- One of two upright side plates that hold a drone's tilting camera platform.
- Datum: the platform's pivot, an M3 screw; distances forward and up.
- A second M3 screw sits in the platform 80 mm ahead. It must swing from level to 25° up and stop at both ends. A knob squeezes this part against the end of a 5 mm rod there, with about 350 N.
- Below: a 2.5 mm base plate, its top 16 mm under the pivot. It has slots for tabs 12 mm long, 27.5 and 51.5 mm ahead. M3 x 12 screws come up through it 15.5, 39.5 and 63.5 mm ahead, for lock nuts 5.5 mm across flats and 4 mm high.
- Two cross struts with 3.1 mm spigots enter 12 mm under the pivot, 27.5 and 51.5 mm ahead.
- Load at 3 g: 15 N at the front screw, 8 N at the pivot.
- Low mass. 800 a year.

Loads are small and lie mostly in the plate's own plane, so mass decides. Phenolic laminate, 3 mm thick, weighs half as much as aluminium of that thickness. It is routed from sheet in one set-up.

- **Horn:** the front rises as a curved horn between radii of 72.5 and 85.5 mm from the pivot. Its slot, 3.2 mm wide at 80 mm, leaves 5.9 mm inside and 3.9 mm outside. The horn is curved, so the 15 N also bends it, most with the screw at 25°. Even if the outer strip carried it all, with its foot 11 mm off the load's line, that is 15 x 11 / (3 x 3.9² / 6) + 15 / (3.9 x 3) = 23 MPa. The laminate bears about 100 MPa in bending.
- **Stops:** the slot's ends allow for the screw's play, so the screw stops at 0 and 25°.
- **Feet:** two tabs take the side and fore-and-aft forces. Three T-slots hold the lock nuts, with their ledges 5 mm above the base. The M3 x 12 screws then pass right through the nuts. Pocket corners are relieved sideways, which leaves the ledges whole.
- **Strut holes:** 3.2 mm, which leaves 0.1 mm for glue. A third hole in their row, 75.5 mm ahead, stays empty.

The model, in CadQuery:

```python
"""Cheek. Flat: x runs aft and y up, as Y and Z in the names below; the pivot is at (3.5, 95.5)."""

from math import asin, atan2, copysign, cos, degrees, radians, sin, sqrt, tan
import cadquery as cq

SIDES = (-1, 1)
M3 = 3
M3_CLEAR = 3.2
TAB_SINK = 0.2
CORNER, FINE_CORNER = 0.85, 0.65  # inside radii of a routed plate
BOTTOM_Z, BODY_T, BODY_GAP = 38, 2, 22
FLOOR_Z = BOTTOM_Z + BODY_T
ROOF_Z = FLOOR_Z + BODY_GAP
DECK_Z = ROOF_Z + BODY_T
DAMPER_H = 13
BASE_Z = DECK_Z + DAMPER_H
BASE_T = 2.5
CHEEK_Z, CHEEK_T, CHEEK_TOP = BASE_Z + BASE_T, 3, 97.5
T_SLOTS, T_NUT_Z, T_NUT_W, T_NUT_H = (-60, -36, -12), 84.5, 5.7, 4.4
CHEEK_TABS, CHEEK_TAB_L = (-48, -24), 12
BRACE_Z = 83.5
PIVOT_Y, PIVOT_Z, ROD_PITCH = 3.5, 95.5, 80
TILT_MAX = 25
HORN_IN, HORN_OUT = 72.5, 85.5
TIP_R, ROOT_R = 3.5, 5


def polar(radius, angle):
    return radius * cos(radians(angle)), radius * sin(radians(angle))


def tab(line, middle, length, z, height):
    """The line continued round a tab on an edge at z, going outward into a plate of that height."""
    height -= copysign(TAB_SINK, height)
    corner = copysign(0.3, height)
    return (
        line.lineTo(middle - length / 2, z)
        .lineTo(middle - length / 2, z + height - corner)
        .tangentArcPoint((0.3, corner))
        .lineTo(middle + length / 2 - 0.3, z + height)
        .tangentArcPoint((0.3, -corner))
        .lineTo(middle + length / 2, z)
    )


def on_horn(radius, tilt):
    """(x, y) of the place at that radius from the pivot and that tilt."""
    return PIVOT_Y - polar(radius, tilt)[0], PIVOT_Z + polar(radius, tilt)[1]


def tilt_at(radius, z):
    """The tilt at which that radius from the pivot reaches height z."""
    return degrees(asin((z - PIVOT_Z) / radius))


pivot, crest, slack = (PIVOT_Y, PIVOT_Z), TILT_MAX + 3.6, degrees((M3_CLEAR - M3) / 2 / ROD_PITCH)
underside = (0, 0, -CHEEK_T / 2)

# where the horn's arcs run into its rounded corners
root = tilt_at(HORN_IN - ROOT_R, CHEEK_TOP + ROOT_R)
tip_in = crest - degrees(asin(TIP_R / (HORN_IN + TIP_R)))
tip_out = crest - degrees(asin(TIP_R / (HORN_OUT - TIP_R)))

# horn, from its root over the tip and down to the lower edge
side = (
    cq.Workplane("XY", origin=underside)
    .moveTo(*on_horn(HORN_IN, root))
    .threePointArc(on_horn(HORN_IN, crest / 2), on_horn(HORN_IN, tip_in))
    .tangentArcPoint(on_horn(sqrt((HORN_IN + TIP_R) ** 2 - TIP_R**2), crest), relative=False)
    .lineTo(*on_horn(sqrt((HORN_OUT - TIP_R) ** 2 - TIP_R**2), crest))
    .tangentArcPoint(on_horn(HORN_OUT, tip_out), relative=False)
    .threePointArc(on_horn(HORN_OUT, 0), on_horn(HORN_OUT, tilt_at(HORN_OUT, CHEEK_Z)))
)
for y in CHEEK_TABS:
    side = tab(side, y, CHEEK_TAB_L, CHEEK_Z, -BASE_T)

# pivot end, with a slope from (-1, 102) down to (-6, CHEEK_TOP)
slope = degrees(atan2(102 - CHEEK_TOP, 5))
upper, lower = 4 * tan(radians(slope / 2)), 5 * tan(radians(slope / 2))
cheek = (
    side.lineTo(10 - 1, CHEEK_Z)
    .tangentArcPoint((1, 1))
    .lineTo(10, 102 - 4)
    .tangentArcPoint((-4, 4))
    .lineTo(-1 + upper, 102)
    .tangentArcPoint((-1 - polar(upper, slope)[0], 102 - polar(upper, slope)[1]), relative=False)
    .lineTo(-6 + polar(lower, slope)[0], CHEEK_TOP + polar(lower, slope)[1])
    .tangentArcPoint((-6 - lower, CHEEK_TOP), relative=False)
    .lineTo(on_horn(HORN_IN - ROOT_R, root)[0], CHEEK_TOP)
    .tangentArcPoint(on_horn(HORN_IN, root), relative=False)
    .close()
    .extrude(CHEEK_T)
)

# arc slot in the horn
slot_in, slot_out = ROD_PITCH - M3_CLEAR / 2, ROD_PITCH + M3_CLEAR / 2
slot = (
    cq.Workplane("XY", origin=underside)
    .moveTo(*on_horn(slot_out, slack))
    .threePointArc(on_horn(slot_out, TILT_MAX / 2), on_horn(slot_out, TILT_MAX - slack))
    .tangentArcPoint(on_horn(slot_in, TILT_MAX - slack), relative=False)
    .threePointArc(on_horn(slot_in, TILT_MAX / 2), on_horn(slot_in, slack))
    .tangentArcPoint(on_horn(slot_out, slack), relative=False)
    .close()
    .extrude(CHEEK_T)
)

# reliefs beside the tabs
reliefs = (
    cq.Workplane("XY", origin=underside)
    .pushPoints([(y + s * (CHEEK_TAB_L / 2 + 0.65 * CORNER), CHEEK_Z - 0.65 * CORNER) for y in CHEEK_TABS for s in SIDES])
    .circle(CORNER)
    .extrude(CHEEK_T)
)
cheek = cheek.cut(slot).cut(reliefs)

# T-slots for M3 lock nuts
nut = (
    cq.Workplane("XY", origin=underside)
    .lineTo(T_NUT_W / 2, 0)
    .threePointArc((T_NUT_W / 2 + FINE_CORNER, FINE_CORNER), (T_NUT_W / 2, 2 * FINE_CORNER))  # relieved sideways, to leave the nut its ledges
    .lineTo(T_NUT_W / 2, T_NUT_H - FINE_CORNER)
    .tangentArcPoint((-FINE_CORNER, FINE_CORNER))
    .lineTo(0, T_NUT_H)
    .mirrorY()
    .extrude(CHEEK_T)
)
t_slot = cq.Workplane("XY").box(M3_CLEAR, 12.5, CHEEK_T).edges("|Z").fillet(CORNER).union(nut)
for y in T_SLOTS:
    cheek = cheek.cut(t_slot.translate((y, T_NUT_Z, 0)))

# pivot and braces
cheek = (
    cheek.faces(">Z")
    .workplane(origin=(0, 0, 0))
    .pushPoints([pivot, *[(y, BRACE_Z) for y in (*CHEEK_TABS, -72)]])
    .hole(M3_CLEAR)
)

result = cheek
```
